A wrist joint of a collaborative arm needs a housing, 12,000 a year, that carries its drive and ties it to the next link at IP54 and up to 39 N m. Along the joint's axis, from the side port's axis toward the cap, the output face lies at −45.7; a 26 x 4 seal starts at −23.5, a 70 mm reducer (eight M3, 64 circle) seats at −18.5, a 24 x 5 bearing starts there, a 50 x 8 stator starts at −7, a plate's four sleeves stand at 1 (M3, 62.4 circle, 67, 113, 247 and 293°), a 5 mm brake pin with its spring reaches −15.7 (58 circle, 90°), and the cap's rim crosses at 24.5, rising 20° toward the port, with M3 at ±45° (height 31) and 180° (height 7) on a 65.4 circle. The port, at 0°, ends in a clamped 76 mm coupling for 16 teeth with 30° flanks, its middle 49.2 out, and lets wires through to the cap. The tooth toward the cap is 2 mm wider, and a 1.5 x 4 keying peg is bonded in 11.25° from it, toward 270° (57 circle), half its length sunk below the coupling's middle.

The shape is a barrel with a side branch, hollow from three directions, and 12,000 a year pay for a die. I choose gravity die cast A356, painted, with the seats bored afterwards.

The reducer's bore leaves a 3 mm wall, and the cast room under the cap about the same. The ring outside the stator and the collar round the port are 13 to 15 mm thick and freeze last, so the die must feed both from risers and cool them hardest; otherwise pores open where threads and seats are cut. Cast rooms have 1.5° draft, and an 8 mm radius blends barrel and port where the load turns the corner.

A 6.5 mm web between reducer and stator carries the bearing. The seats for reducer, bearing and seal are all bored from the output end, in one clamping, so they share an axis. The stator drops in from the cap's side onto a shoulder at −7.

Outside the stator the metal stays solid from −18.5 to 1.5, but for the wires' way to the port. This gives depth to the reducer's threads, the plate's threads and the brake pin's hole. That hole stops 2.8 mm short of the reducer's seat, so grease can't reach the brake. Bosses for the cap's screws grow out of the wall and are spot-faced to height.

The model, in build123d:

```python
"""Small housing."""

import functools
import math
from build123d import *

SHOULDER_OFFSET = 137.8
WRIST_2 = 99.7
RATIO = 101
EFFICIENCY = 0.75
PITCH = {2: 0.4, 2.5: 0.45, 3: 0.5, 4: 0.7, 5: 0.8, 6: 1, 8: 1.25}
HEAD = {2: 3.8, 2.5: 4.5, 3: 5.5, 4: 7, 5: 8.5, 6: 10, 8: 13}
EDGE, DRAFT, SLIP, H7 = 0.4, 1.5, 0.04, 0.02  # lead-in chamfer; draft of cast rooms; play on a diameter, and in a bearing's seat
TEETH, FLANK = 16, 30  # couplings: their teeth; the slope of these and of the clamp's flanks
PEG_ANGLE = 180 / TEETH
PEG_BOND = 0.05


def tan(degrees):
    return math.tan(math.radians(degrees))


def on_circle(radius, degrees, z=0):
    return radius * math.cos(math.radians(degrees)), radius * math.sin(math.radians(degrees)), z


class Coupling:
    """Toothed coupling under a black band: large, medium, small. Lengths along the axis count from its middle."""

    def __init__(c, k):
        c.name = ("Large", "Medium", "Small")[k]
        c.skin = (57, 47, 38)[k]  # radius over the band
        c.half = (6.5, 5, 4)[k]  # half the band's width
        c.clamp = (55.7, 45.8, 37)[k]  # outer radius of the clamp
        c.clamp_half = c.half - (0.7, 0.5, 0.4)[k]
        c.rim_half = (5, 3.5, 3)[k]  # half its rim between the bevels, which stay clear of the screws' recesses
        c.grip = (0.8, 0.7, 0.55)[k]  # the band is drawn so far into the clamp: it is stretched by 1.5 %
        c.ridge = (47.4, 38.5, 30.9)[k]  # radii of the flanges' ridge, neck and waist
        c.neck = (44.8, 36.3, 29.3)[k]
        c.waist = (46.4, 37.5, 30.1)[k]
        c.ridge_from, c.ridge_to = ((2.9, 3.3), (2.2, 2.5), (1.7, 2))[k]
        c.flank_end = c.ridge_to + (c.ridge - c.neck) * tan(FLANK)
        c.bore = (42.4, 33.5, 27)[k]  # radius in the toothed flange, which takes the pilot
        c.throat = (39, 30.5, 24.3)[k]  # radius in the flange with the cavities
        c.pilot = (1.2, 1, 0.8)[k]  # the cavities run out through it
        c.face = 0.1  # the faces stay apart, so that the flanks carry
        c.apex = (2.1, 1.6, 1.3)[k]  # floor of a cavity
        c.tip = (1.6, 1.2, 0.9)[k]  # tip of a tooth
        c.odd = (3, 2.5, 2)[k]  # one tooth is so much wider, and shows how the coupling is clocked
        c.peg, c.peg_at, c.peg_top = (((2, 6), 44.4, 3.3), ((2, 6), 35.2, 2.8), ((1.5, 4), 28.5, 2))[k]  # set wrong, it holds the flanges further apart than the clamp opens
        c.m, c.screw_long = ((4, 16), (3, 12), (2.5, 10))[k]  # tangential screws, tightened to 3, 1.25 and 0.7 N m
        c.screw_at, c.screw_seat = ((51.1, 7), (42, 5.5), (33.9, 4.5))[k]
        c.sink, c.split = ((9, 2.5), (6.5, 2), (5.3, 1.5))[k]  # recess for a screw's head; gap between the clamp's halves
        c.sink_at = c.screw_at + (c.sink - HEAD[c.m]) / 2 - 0.2  # so that it opens to the outside


LARGE_COUPLING = Coupling(0)
SMALL_COUPLING = Coupling(2)
RING_THICK = 0.8
CAP_THREAD = 7
BOSS = 3
CAP_SPOT = 7
LINING_THICK = 0.8
BRAKE_AT = 90
PIN_D = 5
PIN_LONG = 13.5
PIN_HEAD_HIGH = 3
PIN_DROP = 0.7
SPRING_FITTED = 5
SLEEVE_D, SLEEVE_LONG, SLEEVE_SINK, SLEEVE_THREAD, SLEEVE_AT = 6, 18, 0.5, 6.5, (67, 113, 247, 293)
PLATE_THICK = 2.5
STANDOFF = 10
TRACK_THICK = 2
TRACK_GAP = 0.6
READER = (11.5, 16, 3)


class JointSize:
    """Joint module, large or small. z is its axis and points to the cap, x is the axis of its side port."""

    def __init__(j, k):
        j.name, j.c = (("Large", LARGE_COUPLING), ("Small", SMALL_COUPLING))[k]
        j.end = (-62, -46.5)[k]  # the band's side at the output
        j.face = j.end + RING_THICK  # the housing's
        j.mid = j.end - j.c.half
        j.port = (SHOULDER_OFFSET, WRIST_2)[k] + j.mid  # middle of the coupling at the side port
        j.radius = (58, 39)[k]  # at the cap
        j.blend = (8, 8)[k]
        j.rim, j.slant = ((35, 21), (24.5, 20))[k]  # the rim's height on the axis, and its slope
        j.top, j.tilt = ((63, 8), (54, 2))[k]  # the same of the cap's top
        j.cap_inset, j.cap_round, j.lip = ((5, 15, 4), (3.5, 13, 3))[k]
        j.cap_circle = (51, 32.7)[k]
        j.pad = (None, (16, 31))[k]  # width and top of the raised pad on the cap's tall side
        j.cap_screws = (((48, 16, 44), (-48, 16, 44), (143, 35, 15), (-143, 35, 15)), ((45, 16, 31), (-45, 16, 31), (180, 40, 7)))[k]  # angle, length, top of the boss
        j.room = (54, 35.2)[k]  # radius under the cap
        j.channel = ((46, 20, -7), (28.5, 12, -5))[k]  # cable way into the port: floor, half width, bottom
        # Hat-type strain wave gear on a crossed roller bearing
        j.size, j.gear_average, j.gear_peak, j.gear_shock = ((25, 140, 204, 369), (14, 14, 36, 70))[k]  # N m; the last in an emergency stop
        j.gear = (55, 35)[k]  # outside and screw circles as the SHG-25 (110, 102, 77) and the SHG-14 (70, 64, 44)
        j.seat, j.ring_face, j.out_face = ((-23, -50, -56), (-18.5, -38.5, -42.5))[k]
        j.race, j.roller = ((42.5, 3.5), (26.5, 2.5))[k]
        j.flex, j.flex_flange = ((31.5, 3), (17.7, 2.5))[k]
        j.pilot, j.pilot_long = ((33, 4), (19, 3))[k]
        j.m, j.gear_count, j.out_count = ((4, 12, 16), (3, 8, 8))[k]
        j.gear_circle, j.gear_screw = ((51, 35), (32, 25))[k]
        j.out_circle, j.out_screw, j.out_seat = ((38.5, 12, -60.3), (22, 8, -45))[k]
        j.out_floor = j.out_seat - j.m - 0.2
        # Motor shaft in two ball bearings
        j.bearing, j.journal, j.bearing_seat, j.bearing_wide, j.inner_ring = (("6805", 12.5, 18.5, 7, 14.4), ("6802", 7.5, 12, 5, 8.95))[k]
        j.front = (-57, -42.5)[k]
        j.preload_spring, j.preload = (((36.6, 20.4, 0.5, 1.3), 0.95), ((23.7, 14.3, 0.4, 0.9), 0.65))[k]  # behind the front bearing: outside, bore, thickness, free height; fitted height
        j.cam_seat, j.cam_flat, j.collar, j.collar_from = ((13.5, 12.7, 15, -39), (8.2, 7.6, 10, -30))[k]
        j.seal, j.seal_wide, j.hub = ((20, 5, 24), (13, 4, 16))[k]
        j.shaft_bore, j.hub_seat, j.press = ((9.5, 11.5, 0.05), (5.75, 7, 0.045))[k]  # the hub is pressed on, ground bore on ground seat
        j.tube, j.tube_bore, j.tube_stock = ((8.5, 7, 9), (5, 3.5, 5.25))[k]  # the journal for seal and bearing; the tube as drawn
        j.tube_bearing, j.tube_bearing_seat, j.tube_flange = (("F6703", 11.5, 12.25), ("F6700", 7.5, 8.25))[k]
        j.tube_seat = j.tube - 0.25
        # Frameless motor
        j.stator, j.stack, j.winding, j.air_gap, j.rotor_bore, j.stator_rim = ((42.5, 16, 5.5, 31.5, 25.5, 2.2), (25, 8, 4, 17.5, 13, 1.6))[k]
        j.stack_from, j.web = ((-9.5, -17), (-7, -12))[k]  # the stator's shoulder; the floor under its windings
        j.slots, j.poles = 18, 20
        j.shaft_end = j.stack_from + j.stack
        j.torque, j.amps, j.peak = ((1.7, 15, 150), (0.25, 3.4, 28))[k]  # the motor's N m all day and its current (36 V and 23 V at full speed); the controller's limit at the joint
        j.rated = min(math.floor(j.torque * RATIO * EFFICIENCY), j.gear_average)
        j.peak_amps = math.ceil(j.amps * j.peak / (j.torque * RATIO * EFFICIENCY) - 0.1)
        # Brake, encoders and board
        j.star = j.stack_from + j.stack + j.winding + 1.5
        j.shelf = j.star - 5
        j.star_seat, j.star_shoulder, j.star_root, j.star_tip = ((15, 23, 20, 45.5), (10, 12, 14, 27))[k]
        j.star_arm, j.star_round = ((8.5, 10), (5, 5))[k]  # stopped from full speed, with the clutch slipping, an arm takes 430 N at 850 MPa, or 180 N at 450 MPa
        j.pressure_plate, j.pressure_thick, j.hub_flat = ((24, 1.5, 14), (16.5, 1, 9.2))[k]  # two flats on the hub key both plates
        j.clip_groove, j.clip_thick, j.clip_wide = ((14.3, 1.5, 3.5), (9.5, 1.2, 2.6))[k]  # DIN 471
        # 153 N and 39 N, on the level part of the springs' curves, so that wear asks for no setting: the joints slip at 220 and 39 N m, and at 165 and 29 with a friction of 0.3
        j.friction_spring, j.fitted = (((46.5, 30.5, 0.6, 1.5), 0.85), ((31.7, 20.4, 0.35, 0.9), 0.55))[k]
        j.clutch = LINING_THICK + j.pressure_thick
        j.brake_circle, j.solenoid_circle, j.sleeve_circle = ((47, 46.5, 50), (29, 28.5, 31.2))[k]
        j.track, j.track_seat = ((24.5, 13.5), (14.5, 8.5))[k]
        j.plate = j.shelf - SLEEVE_SINK + SLEEVE_LONG
        j.motor_track = j.plate - READER[2] - TRACK_GAP - TRACK_THICK
        j.out_track = j.plate + PLATE_THICK + READER[2] + TRACK_GAP
        j.plate_disc, j.plate_edge, j.plate_lobe, j.guard_wide = ((41, 53.8, 4.2, 16), (27.5, 35, 4.3, 8))[k]
        j.board = j.plate + PLATE_THICK + STANDOFF
        j.board_radius = (45, 28.5)[k]
        j.standoff_circle, j.standoff_at = ((36, (30, 150, 270)), (23, (60, 180, 300)))[k]
        j.motor_at, j.motor_reader_at, j.out_reader_at = ((180, 232, 335), (145, 215, 270))[k]
        j.set_screw_at = (172, 205)[k]  # toward the low side of the rim
        j.riser, j.mouth = ((51.2, 41.5), (32.5, 26))[k]  # radii where the wires rise and are plugged in
        j.lead = (2, 1.4)[k]  # motor leads of 1.5 and 0.35 mm2

    def outside(j, z):
        return j.c.skin + (j.radius - j.c.skin) * (z - j.end) / (j.rim - j.end)


SMALL = JointSize(1)
UP = (Align.CENTER, Align.CENTER, Align.MIN)
DOWN = (Align.CENTER, Align.CENTER, Align.MAX)
SIDEWAYS = Location(Plane(origin=(0, 0, 0), x_dir=(0, 0, 1), z_dir=(1, 0, 0)))
FLIP = Rot(180, 0, 0)


def half_section(points):
    """Half section through (radius, z) points, to be revolved about z."""
    return Face(Wire.make_polygon([(r, 0, z) for r, z in points]))


def shifted(points, by=0, way=1):
    return [(r, by + way * z) for r, z in points]


def circle_of(radius, count, start=0):
    return [on_circle(radius, start + 360 * k / count)[:2] for k in range(count)]


def drilled_depth(m, deep):
    return deep + 2 * PITCH[m]


@functools.cache
def tapped(m, deep):
    """Blind thread down from z = 0, with the tap drill's hole under it."""
    core, end = (m - PITCH[m]) / 2, drilled_depth(m, deep)
    return Solid.revolve(half_section([(0, 0), (m / 2, 0), (m / 2, -deep), (core, -deep), (core, -end), (0, -end - core / tan(70))]), 360, Axis.Z)


def flange_outline(c):
    """From the face of a coupling flange over its ridge and the clamp's flank to its neck."""
    return [(c.waist, c.face), (c.ridge, c.ridge_from), (c.ridge, c.ridge_to), (c.neck, c.flank_end), (c.neck, c.half)]


def wedge(c, odd, low, high):
    """A tooth or a cavity from z = low to high, seen along x: both share these flanks."""
    wide = lambda z: odd / 2 + (z + c.apex) / tan(FLANK)
    corners = [(wide(high), high), (-wide(high), high), (-wide(low), low), (wide(low), low)]
    return Face(Wire.make_polygon([(c.throat - 3, y, z) for y, z in dict.fromkeys(corners)]))


def wedges(c, low, high):
    return [Rot(0, 0, 360 * k / TEETH) * Solid.extrude(wedge(c, 0 if k else c.odd, low, high), (c.ridge - c.throat + 4, 0, 0)) for k in range(TEETH)]


def peg_foot(c):
    return c.peg_top - c.peg[1]


def pilot_outline(c):
    """The cavity flange from the top of its pilot to its neck; its piece lies on the -z side."""
    pilot = c.bore - 0.1
    return [(pilot - EDGE, c.pilot), (pilot, c.pilot - EDGE), (pilot, -c.face), *shifted(flange_outline(c), way=-1)]


@functools.cache
def cavity_flange(c):
    with BuildPart() as flange:
        revolve(half_section([(c.throat, c.pilot), *pilot_outline(c), (c.throat, -c.half)]), Axis.Z)
        add(wedges(c, -c.apex, c.pilot + 0.1), mode=Mode.SUBTRACT)
        with Locations(on_circle(c.peg_at, PEG_ANGLE)):
            Cylinder((c.peg[0] + PEG_BOND) / 2, -peg_foot(c), align=DOWN, mode=Mode.SUBTRACT)
    return flange.part


def slanted(z, slope):
    return Plane(origin=(0, 0, z), x_dir=(1, 0, tan(slope)), z_dir=(-tan(slope), 0, 1))


def rim_plane(j, above=0):
    return slanted(j.rim, j.slant).offset(above)


@functools.cache
def housing_skin(j, port, stock=0):
    """Barrel and side port with their blend, cut off at the port and, with that much stock, at output and rim."""
    low, high = j.end - j.blend, 2 * j.rim + 2 * j.blend
    with BuildPart() as skin:
        revolve(half_section([(0, low), (-j.outside(low), low), (-j.outside(high), high), (0, high)]), Axis.Z)
        with Locations(SIDEWAYS):
            Cylinder(j.c.skin, port + j.blend, align=UP)
        fillet(skin.edges().filter_by(GeomType.BSPLINE), j.blend)
        split(bisect_by=Plane.XY.offset(j.face - stock))
        split(bisect_by=Plane.YZ.offset(port - j.c.half), keep=Keep.BOTTOM)
        split(bisect_by=rim_plane(j, stock), keep=Keep.BOTTOM)
    return skin.part


@functools.cache
def cap_room(j):
    """The cast room under the cap, round the bosses of the cap's screws, which have a millimetre of stock."""
    high = 2 * j.rim + 10
    with BuildPart() as room:
        revolve(half_section([(0, j.shelf), (-j.room, j.shelf), (-j.room - (high - j.shelf) * tan(DRAFT), high), (0, high)]), Axis.Z)
        for angle, _, top in j.cap_screws:
            with BuildSketch(Plane.XY.offset(j.shelf)):
                with Locations(Rot(0, 0, angle) * Pos(j.cap_circle + 5, 0)):
                    SlotCenterToCenter(10, 2 * (BOSS + (top + 1 - j.shelf) * tan(DRAFT)))
            extrude(amount=top + 1 - j.shelf, taper=DRAFT, mode=Mode.SUBTRACT)
    return room.part


@functools.cache
def port_room(j, port):
    """The cast room in the side port, and the cable way from it to the board."""
    floor, wide, bottom = j.channel
    mouth, start = j.c.throat - 1, port + 5
    with BuildPart() as room:
        with BuildSketch(Plane.YZ.offset(start)):
            Circle(mouth)
        extrude(amount=-start, taper=DRAFT)
        Cylinder(j.radius + 0.4, 4 * j.radius, rotation=(0, 0, 180), mode=Mode.SUBTRACT)
        with BuildSketch(Plane.YZ.offset(j.radius + 2)) as way:
            with Locations((0, bottom)):
                Rectangle(2 * wide, math.sqrt((mouth - 2) ** 2 - wide**2) - bottom, align=(Align.CENTER, Align.MIN))
            fillet(way.vertices(), 4)
        extrude(amount=floor - j.radius - 2, taper=DRAFT)
    return room.part


def gear_side(j):
    """What is turned from the output end, from the mouth to the bore behind the bearing."""
    seal_from, shoulder, bore = j.seat - j.seal_wide - 1, j.seat + j.bearing_wide, j.bearing_seat + H7 / 2
    return [(j.gear + EDGE, j.face), (j.gear, j.face + EDGE), (j.gear, j.seat), (j.hub, j.seat), (j.hub, seal_from), (j.seal + EDGE, seal_from), (j.seal, seal_from + EDGE),
            (j.seal, j.seat - 1), (bore + EDGE, j.seat - 1), (bore, j.seat - 1 + EDGE), (bore, shoulder), (j.bearing_seat - 1.5, shoulder), (j.bearing_seat - 1.5, shoulder + 1.5)]


def motor_side(j):
    """The stator's seat, from the shelf down to the web."""
    seat, winding, hub_top = j.stator + SLIP / 2, j.stator - j.stator_rim + 0.8, j.seat + j.bearing_wide + 1.5
    hub = [(j.hub + (hub_top - j.web) * tan(10), j.web), (j.hub, hub_top)] if hub_top > j.web else []
    return [(seat + EDGE, j.shelf), (seat, j.shelf - EDGE), (seat, j.stack_from), (winding, j.stack_from), (winding, j.web), *hub]


def gear_screws(j):
    return circle_of(j.gear_circle, j.gear_count, 180 / j.gear_count)


def gear_thread(j):
    return j.gear_screw - (j.seat - j.ring_face) + 2 * PITCH[j.m]


def pin_floor(j):
    return j.star - PIN_DROP - PIN_HEAD_HIGH - PIN_LONG - SPRING_FITTED


@functools.cache
def housing(j, port):
    with BuildPart() as case:
        add(housing_skin(j, port))
        add(cap_room(j), mode=Mode.SUBTRACT)
        add(port_room(j, port), mode=Mode.SUBTRACT)
        with Locations(Pos(port, 0, 0) * SIDEWAYS):
            add(cavity_flange(j.c))
        revolve(half_section([(0, j.face), *gear_side(j), *motor_side(j)[::-1], (0, j.shelf)]), Axis.Z, mode=Mode.SUBTRACT)
        with Locations(*[Pos(x, y, j.seat) * FLIP for x, y in gear_screws(j)]):
            add(tapped(j.m, gear_thread(j)), mode=Mode.SUBTRACT)
        with Locations(*[on_circle(j.sleeve_circle, a, j.shelf - SLEEVE_SINK) for a in SLEEVE_AT]):
            Cylinder(SLEEVE_D / 2 + 0.25, 1, align=UP, mode=Mode.SUBTRACT)
            add(tapped(3, SLEEVE_THREAD), mode=Mode.SUBTRACT)
        with Locations(*[on_circle(j.cap_circle, a, top) for a, _, top in j.cap_screws]):
            Cylinder(CAP_SPOT / 2, j.rim, align=UP, mode=Mode.SUBTRACT)
            add(tapped(3, CAP_THREAD), mode=Mode.SUBTRACT)
        with Locations(on_circle(j.brake_circle, BRAKE_AT, pin_floor(j))):
            Cylinder(PIN_D / 2, j.star - pin_floor(j), align=UP, mode=Mode.SUBTRACT)
    return case.part


result = housing(SMALL, SMALL.port)
```
